This part holds a milling spindle's front bearings and fixes the spindle to the headstock; 300 are needed a year. Measured back from its front face, two bearings of 75 mm outside diameter and their spacer lie from 7 to 67 mm, the headstock's face (150 mm bore, eight M8 on a 170 mm circle, angles free, 210 mm of room) is at 40 mm, a loose 5.9 mm lid of 70 x 123.8 mm closes a water space from 71 mm, and the motor housing's 124 mm register enters from 77 to 82 mm, with six M6 threads on a 135 mm circle, at 20, 100, 150, 200, 260 and 320 degrees clockwise from the top, seen from the tool. Air (8.5 degrees), water in and out (31.5, 48.5) and flood coolant (73) arrive on that circle; air leaves at the front face on an 83 mm circle and coolant 18 mm behind it, inside a 113 mm collar groove, while the bearings bring 1.9 kN sideways (from 1.5 kN at the spindle's nose, 27 mm ahead of the front face) and 5.4 kN forward. A front cover holds the bearings against that forward push, with six evenly pitched M4 screws on a 97 mm circle, the first at 15 degrees; the collar has four M4 screws on a 130 mm circle, at 90, 180, 270 and 355.5 degrees.

Bearing seat, register and headstock seat must share one axis, so I turn the part from 42CrMo4 and grind them in one chucking. The rim is 190 x 22 mm, which leaves 2.75 mm outside the 14.5 mm counterbores. A 104 mm nose stands 18 mm ahead of it.

Water runs in an arc 10 wide and 36 deep, the long way round between inlet and outlet, with 5.5 mm of steel to the bearing seat. It reaches round the second bearing only. Two face grooves take the lid's O-rings.

The passages turn inward through straight drillings from the rim, 28.5 mm behind the front face, plugged outside. At even pitch a bolt hole would lie at 67.5 degrees, 8.1 mm from the flood drilling's axis, where the radii of hole and plug thread add up to 9.4 mm. I move it to 60 degrees. The hole due at 337.5 degrees is off the even pitch too, at 343.5, so the headstock's threads must follow the program's angles. Two M8 jacking threads push the flange off the headstock.

The part in build123d (millimetres):

```python
"""Flange."""

from dataclasses import dataclass
from math import dist, radians, tan
from build123d import *

EDGE = 0.4  # chamfer on turned edges
POINT, JIG_POINT = 140, 118  # drill points
REGISTER_L = 5
UNDERCUT = 0.6, 2  # at a ground bearing shoulder: on the diameter, wide
M4 = (4, 0.7)
M6 = (6, 1)
M8 = (8, 1.25)
G1_8 = (9.73, 0.907)
CAP = {2.5: (4.5, 2, 2.9, 5), 3: (5.5, 2.5, 3.4, 6), 4: (7, 3, 4.5, 7.5),  # ISO 4762: head, key, hole, counterbore
       5: (8.5, 4, 5.5, 9.5), 6: (10, 5, 6.6, 10.5), 8: (13, 6, 9, 14.5)}


def spaced(count, first=0):
    return [first + 360 * k / count for k in range(count)]


BODY_D = 150
BODY_BORE = 124
FLANGE_Z, FLANGE_L, FLANGE_D, FLANGE_T = 27, 82, 190, 22
NOSE_D, NOSE_L = 104, 18
BOLT_CIRCLE, BOLT_ANGLES = 170, [22.5, 60, 112.5, 157.5, 202.5, 247.5, 292.5, 343.5]  # the one at 60 makes way for the flood drilling
JACK_ANGLES = spaced(2, 132.5)
WALL_CIRCLE = 135  # tie screws and passages
FRONT_TIES = [20, 100, 150, 200, 260, 320]
AIR = 8.5
WATER_IN = 31.5
WATER_OUT = 48.5
FLOOD = 73
SERVICES = [AIR, WATER_IN, WATER_OUT, FLOOD]
CROSS_AT = 28.5
PASSAGE, AIR_HOLE, AIR_CIRCLE = 5, 3, 83
SEAT_D, SEAT_DEEP = 9, 1.15  # for an O-ring 6 x 1.5
JACKET_CIRCLE, JACKET_W, JACKET_DEEP = 96, 10, 36  # water channel round the front bearing seat
LID_T = 6
LID_SEALS = (80, 112)
LID_GROOVE = (2.5, 1.5)
COLLAR_CIRCLE, COLLAR_SCREWS = 130, [90, 180, 270, 355.5]
GALLERY_D = 113
COVER_CIRCLE = 97
COVER_SCREWS = spaced(6, 15)
FRONT_BEARING = (45, 75, 16, 8.7, 18)
FRONT_Z, SPACING = 34, 28
SECOND_Z = FRONT_Z + FRONT_BEARING[2] + SPACING
SHOULDER_END = SECOND_Z + FRONT_BEARING[2]


def steps(z, *lengths):
    """Corners (diameter, z) of a turned face, from (diameter, to z) or, for a cone, (diameter, diameter, to z)."""
    corners = []
    for *diameters, end in lengths:
        corners += [p for p in [(diameters[0], z), (diameters[-1], end)] if p not in corners[-1:]]
        z = end
    return corners


@dataclass
class Section:
    """A turned piece. Grooves (outside) and recesses (inside) are (root diameter, from z, to z)."""
    outside: list
    inside: list
    grooves: list = ()
    recesses: list = ()
    edge: float = EDGE

    def outline(self):
        """Corners (radius, z), with the square outer corners chamfered."""
        corners, outline = [(d / 2, z) for d, z in self.outside + self.inside[::-1]], []
        for a, b, c in zip(corners[-1:] + corners, corners, corners[1:] + corners[:1]):
            turn = ((b[0] - a[0]) * (c[1] - b[1]) - (b[1] - a[1]) * (c[0] - b[0])) / dist(a, b) / dist(b, c)
            if self.edge and b[0] and turn > 0.95 and min(dist(a, b), dist(b, c)) > 1.5 * self.edge:
                outline += [tuple(v + (w - v) * self.edge / dist(b, p) for v, w in zip(b, p)) for p in (a, c)]
            else:
                outline.append(b)
        return outline


@dataclass
class Holes:
    """Like holes. Each place has its origin in the mouth and its z along the drill."""
    name: str
    places: list
    d: float = 0
    depth: float = 0
    counterbore: tuple = ()  # diameter, depth
    thread: tuple = ()  # diameter, pitch, depth
    reamed: bool = False
    point: float = POINT


def axial(circle, angles, z=0, way=1):
    return [Rot(0, 0, a) * Pos(circle / 2, 0, z) * Rot(0, 90 - 90 * way, 0) for a in angles]


def radial(circle, angles, z):
    return [Rot(0, 0, a) * Pos(circle / 2, 0, z) * Rot(0, -90, 0) for a in angles]


def tapped(name, places, thread, depth, counterbore=()):
    d, pitch = thread
    return Holes(name, places, round(20 * (d - pitch)) / 20, round(depth + 2 * pitch, 1), counterbore, (d, pitch, depth))


def seats(places, d=SEAT_D):
    return Holes("O-ring seats", places, counterbore=(d, SEAT_DEEP))


def spun(corners):
    with BuildPart() as part:
        with BuildSketch(Plane.XZ):
            Polygon(*corners, align=None)
        revolve(axis=Axis.Z)
    return part.part


def tube(outside, bore, start, end):
    return spun([(bore / 2, start), (outside / 2, start), (outside / 2, end), (bore / 2, end)])


def turn(section):
    add(spun(section.outline()))
    for root, start, end in section.grooves:
        add(tube(FLANGE_D, root, start, end), mode=Mode.SUBTRACT)
    for root, start, end in section.recesses:
        add(tube(root, 0, start, end), mode=Mode.SUBTRACT)


def drill(table):
    for holes in table:
        cuts = [tube(size[0], 0, 0, size[-1]) for size in (holes.counterbore, holes.thread) if size]
        if holes.d:
            r = holes.d / 2
            cuts.append(spun([(0, 0), (r, 0), (r, holes.depth), (0, holes.depth + r / tan(radians(holes.point / 2)))]))
        for cut in cuts:
            with Locations(*holes.places):
                add(cut, mode=Mode.SUBTRACT)


JACKET_AT, SHOULDER_AT = FLANGE_L - REGISTER_L - LID_T, SHOULDER_END - FLANGE_Z
FLANGE = Section(steps(0, (NOSE_D, NOSE_L), (FLANGE_D - 2, FLANGE_D, NOSE_L + 1), (FLANGE_D, NOSE_L + FLANGE_T), (BODY_D, FLANGE_L)),
                 steps(0, (FRONT_BEARING[1], SHOULDER_AT), (69, JACKET_AT), (BODY_BORE, FLANGE_L)),
                 recesses=[(FRONT_BEARING[1] + UNDERCUT[0], SHOULDER_AT - UNDERCUT[1], SHOULDER_AT)])
FLANGE_FRONT = [
    Holes("Mounting holes", axial(BOLT_CIRCLE, BOLT_ANGLES, NOSE_L), CAP[8][2], FLANGE_T + 1, (CAP[8][3], 9)),
    Holes("Tie screw seats", axial(WALL_CIRCLE, FRONT_TIES, NOSE_L), counterbore=(CAP[6][3], 6.5)),
    tapped("Collar threads", axial(COLLAR_CIRCLE, COLLAR_SCREWS, NOSE_L), M4, 8),
    tapped("Cover threads", axial(COVER_CIRCLE, COVER_SCREWS), M4, 12),
    Holes("Seal air outlet", axial(AIR_CIRCLE, [AIR]), AIR_HOLE, CROSS_AT),
    Holes("Flood outlet", axial(GALLERY_D - 4, [FLOOD], NOSE_L), 4, CROSS_AT - NOSE_L)]
FLANGE_BACK = [
    tapped("Jacking threads", axial(BOLT_CIRCLE, JACK_ANGLES, NOSE_L + FLANGE_T, -1), M8, FLANGE_T + 2.5),
    Holes("Tie screw holes", axial(WALL_CIRCLE, FRONT_TIES, FLANGE_L, -1), CAP[6][2], FLANGE_L - NOSE_L - 5),
    Holes("Passages", axial(WALL_CIRCLE, SERVICES, FLANGE_L, -1), PASSAGE, FLANGE_L - CROSS_AT),
    Holes("Jacket feeds", axial(JACKET_CIRCLE, [WATER_IN, WATER_OUT], JACKET_AT - JACKET_DEEP, -1), PASSAGE, JACKET_AT - JACKET_DEEP - CROSS_AT),
    seats(axial(WALL_CIRCLE, SERVICES, FLANGE_L, -1))]
FLANGE_RIM = [
    Holes("Air cross drilling", radial(FLANGE_D, [AIR], CROSS_AT), PASSAGE, (FLANGE_D - AIR_CIRCLE) / 2 + 0.5, thread=(*M6, 8), point=JIG_POINT),
    Holes("Water cross drillings", radial(FLANGE_D, [WATER_IN, WATER_OUT], CROSS_AT), 6.8, (FLANGE_D - JACKET_CIRCLE) / 2 + 2, thread=(*M8, 11), point=JIG_POINT),
    Holes("Flood cross drilling", radial(FLANGE_D, [FLOOD], CROSS_AT), 8.8, (FLANGE_D - GALLERY_D) / 2 + 4, (16, 3.5), (*G1_8, 13.5))]

with BuildPart() as flange:
    turn(FLANGE)
    with BuildSketch(Plane.XY.offset(JACKET_AT)):  # the water goes the long way round
        with BuildLine(mode=Mode.PRIVATE) as path:
            CenterArc((0, 0), JACKET_CIRCLE / 2, WATER_OUT, 360 + WATER_IN - WATER_OUT)
        SlotArc(path.edge(), JACKET_W)
    extrude(amount=-JACKET_DEEP, mode=Mode.SUBTRACT)
    for d in LID_SEALS:
        add(tube(d + LID_GROOVE[0], d - LID_GROOVE[0], JACKET_AT - LID_GROOVE[1], JACKET_AT), mode=Mode.SUBTRACT)
    drill(FLANGE_FRONT + FLANGE_BACK + FLANGE_RIM)

result = flange.part
```
